The drive's side wall must warn of mains voltage, of charge that remains after switching off, and of a hot heat sink. The text has to be legible at arm's length and last as long as the drive, in a cabinet at up to 60 °C, with an occasional wipe.

The plastic side wall has a sunk field for it, 0.4 mm deep. Measured back from the drive's front and up from its underside, the field runs from 86.5 to 142.5 and from 3.5 to 176.5. Drives stand close together and are slid past each other, so nothing may stand out of the field. Leave the upper third of the field free. We need one per drive, 20,000 a year.

Paper would fade and tear when wiped, so this is printed polyester film with adhesive, cut on a steel-rule die.

It is 48 mm wide in a 56 mm field. The few millimetres left at each side let it be stuck on by hand without touching the field's edge. At 62 mm high it has room for three warnings with their symbols, one below the other. Centred 78 mm above the underside, it ends at 109 mm, well below the part to be kept free.

The film is 0.2 mm thick and so lies 0.2 mm below the surrounding wall. A neighbouring drive slides past without catching it. The corners have a 1.5 mm radius, because a sharp corner is where a label starts to peel.

The model, in CadQuery:

```python
"""Warning label, drawn about its own middle: x runs back along the drive, y is up, and the adhesive face is at z = 0."""

import cadquery as cq

LABEL_T = 0.2
WARNING_LABEL = (48, 62)

size = WARNING_LABEL

sticker = (
    cq.Workplane("XY")
    .rect(size[0], size[1])
    .extrude(LABEL_T)
    .edges("|Z")
    .fillet(1.5)
)

result = sticker
```
